This upright forms the left rear corner of a welded cabinet frame, between floor sheet and roof, 1,396 mm apart; 200 are needed a year. With heights from its lower end, side members 40 mm wide meet its front face at 0 to 60, 786 to 886 and 1,356 to 1,396 mm, and an air baffle's ledge at 298 to 338 mm, while cross members 40 mm square meet its inner face, centred at 20, 683, 1,223 and 1,376 mm. M6 screws hold the side panels to its outer face, 19.5 mm from the rear face, and the back panel to its rear face, 27.5 mm from the outer face, both rows at 36, 421, 806, 866 and 1,368 mm; when the cabinet hangs from two diagonal eyes, the post may be pulled lengthwise with 6.9 kN.

Two skins and eight frame members meet at this corner, so the post needs flat faces on all sides. S235 square tube of 40 x 40 x 3 mm gives them, and lies flush with the 40 mm side members. It is sawn to 1,396 mm, which suits 200 a year without tooling.

Strength is not critical. At a pair of screw holes about 390 mm² of steel remain, so the crane's pull makes 6,900 / 390 = 18 MPa.

The wall is thick enough to be tapped: 3 mm holds three turns of M6, and no nuts have to be placed inside a closed tube. Five threads go into the outer wall and five into the rear wall, each through that wall only. They are drilled and tapped from templates after the frame is welded, so that weld distortion doesn't shift them against the panels. Powder coat protects the welded frame.

The part in OpenSCAD (millimetres):

```openscad
// Left rear post.

$fn = 96;

WIDTH = 700;
DEPTH = 1650;
BODY_H = 1400;
SKID_H = 90;
DECK_T = 2;
PAN = 7.5;  // depth of the folded walls and panels
TOP = SKID_H + BODY_H;
FLOOR_Z = SKID_H + DECK_T;
ROOF_Z = TOP - DECK_T;
BACK_Y = DEPTH - PAN;
PANEL_EDGE = 27;  // screws from an upright edge
SCREW_Y = DEPTH - PANEL_EDGE;
LOWER_ZS = [128, 513, 898];
UPPER_ZS = [958, 1460];
BACK_SCREW_X = 315;
TUBE = 40;
TUBE_WALL = 3;
TUBE_R = 5;
FRAME_X = WIDTH / 2 - PAN;
RAIL_X = FRAME_X - TUBE / 2;
SCREW_D = 6;
eps = 0.01;

module rounded_square(w, h, r) {
    offset(r = r) square([w - 2 * r, h - 2 * r], center = true);
}

module box_tube(w, h, length, wall = TUBE_WALL, r = TUBE_R) {
    linear_extrude(length)
        difference() {
            rounded_square(w, h, r);
            rounded_square(w - 2 * wall, h - 2 * wall, r - wall);
        }
}

// A screw hole through one wall, from z = 0 down.
module wall_hole() {
    translate([0, 0, -TUBE_WALL - eps])
        cylinder(d = SCREW_D, h = TUBE_WALL + 2 * eps);
}

module right_rear_post() {
    difference() {
        box_tube(TUBE, TUBE, ROOF_Z - FLOOR_Z);
        for (z = concat(LOWER_ZS, UPPER_ZS)) {
            // side panel screws
            translate([TUBE / 2, SCREW_Y - BACK_Y + TUBE / 2, z - FLOOR_Z])
                rotate([0, 90, 0]) wall_hole();
            // back panel screws
            translate([BACK_SCREW_X - RAIL_X, TUBE / 2, z - FLOOR_Z])
                rotate([-90, 0, 0]) wall_hole();
        }
    }
}

mirror([1, 0, 0]) right_rear_post();
```
